Job: the dry case of a small underwater lamp. Distances run backward along the axis from the inner face of its window.

- Window: 28.6 mm across, pressed on the case by a screwed bezel with an M30 x 1 thread, which reaches back to 9 mm.
- Seal: an O-ring 24 x 2 under the window's edge.
- Inside: a light board of 19.6 mm diameter and 1.6 mm thickness, with an 11.2 mm reflector in front of it. The driver and leads are on the board's back, within a 13 mm circle.
- Cable: a gland with an M10 x 1.5 thread, 10 mm long, a 15 mm hexagon and its own face seal, on the axis at the rear.
- Holder: a clamp of 30 mm bore and 16 mm width, centred at 39 mm.
- 3.0 MPa of sea water outside; about 6 W of heat to shed.
- 80 a year.

Six watts must reach the water through a wall that also holds 3.0 MPa, so I turn the body from 6061 bar and hard anodise it. Every feature is round and on one axis.

The outside is 30 mm, which suits both clamp and bezel thread. At the front a nose 24 mm across stands 1.6 mm high. The window seats on it, and the O-ring lies round it, squeezed from 2 to 1.6 mm, a fifth. Window and metal meet, so the squeeze doesn't depend on how hard the bezel is turned.

A 20 mm bore, 13 mm deep, takes board and reflector with 0.2 mm to spare. It ends on a step where the board's rim can be bonded to carry heat. Behind it a 14 mm bore gives room for driver and leads. The rear wall is 13 mm thick, so the gland's 10 mm thread is fully held, and the flat end face takes its seal.

CAD program (FreeCAD, mm):

```python
"""Lamp body. z points forward; the window's inner face, from which the brief measures, is at z = -9 (PANE_Z)."""

import FreeCAD as App
import Part
from FreeCAD import Vector

PORT_THREAD = 10
PORT_WALL = 13
LAMP_D = 30
LAMP_L = 62
PANE_Z = -9
LAMP_BORE = 20
LED_Z = -22
LAMP_SEAL = 24


def profile(*points):
    """The half section of a round piece as (radius, z); a point's third number chamfers that corner."""
    corners = []
    for before, point, after in zip(points[-1:] + points[:-1], points, points[1:] + points[:1]):
        here = Vector(point[0], 0, point[1])
        if len(point) > 2:
            for p in (before, after):
                direction = Vector(p[0], 0, p[1]) - here
                direction.normalize()
                corners.append(here + direction * point[2])
        else:
            corners.append(here)
    return corners


def turned(section):
    face = Part.Face(Part.makePolygon(section + section[:1]))
    return face.revolve(Vector(0, 0, 0), Vector(0, 0, 1), 360)


LAMP_THREAD_Z = PANE_Z - 1.6
LAMP_WAY = 14
LAMP_SECTION = profile((LAMP_BORE / 2, PANE_Z), (LAMP_SEAL / 2, PANE_Z), (LAMP_SEAL / 2, LAMP_THREAD_Z), (LAMP_D / 2, LAMP_THREAD_Z, 0.7), (LAMP_D / 2, -LAMP_L, 1.5),
                       (PORT_THREAD / 2, -LAMP_L), (PORT_THREAD / 2, PORT_WALL - LAMP_L), (LAMP_WAY / 2, PORT_WALL - LAMP_L), (LAMP_WAY / 2, LED_Z), (LAMP_BORE / 2, LED_Z))

result = turned(LAMP_SECTION)
Part.show(result)
```
